The right edge of our furnace's front plate carries the door hinges but stands free of the frame, and it needs stiffening from behind.

Datum is the plate's lower right corner. The plate is mild steel, 6 mm thick and 1,000 high. The frame behind it stops 34 short of the edge, and lifting straps reach out to 28 from it. Nothing may stand out past the edge itself, as the opened door's frame comes to rest there.

Two hinge lugs, each 12 thick, are welded to the front, flush with the edge. They lie 14 to 26 and 916 to 928 above the corner. With the door standing open, the upper one tips forward with about 160 Nm.

Conditions are a dry workshop, with paint over everything. Volume is 15 a year.

What the edge lacks is stiffness against the lugs tipping forward. The free strip of plate, 34 wide and 6 thick, has a second moment of only 34 × 6³/12 = 610 mm⁴. A flat bar 25 wide and 20 deep has 25 × 20³/12 = 16,700 mm⁴, about 27 times as much.

The 25 width fits between the straps and the plate's edge with 3 to spare, and the bar ends flush with the edge so that the door's frame can still stop there. If the bar took the upper lug's whole 160 Nm alone, it would see 160,000/1,667 = 96 N/mm², well within S235.

It is 990 long and stops 5 short of the plate at both ends. One piece therefore backs both lugs and ties them together. Mild steel flat bar is a stock section that welds readily to the plate, so sawing to length is all the work there is.

The model, in OpenSCAD:

```openscad
// Hinge bar. Stiffens the edge of the front plate behind both hinges.
// The origin is the middle of the face that lies on the plate, 12.5 in from the plate's
// right edge and 500 above its lower corner; y runs up the edge, and z to the rear

$fn = 96;

hinge_bar_w = 25;
hinge_bar_t = 20;
hinge_bar_l = 990;

translate([-hinge_bar_w / 2, -hinge_bar_l / 2, 0])
    cube([hinge_bar_w, hinge_bar_l, hinge_bar_t]);
```
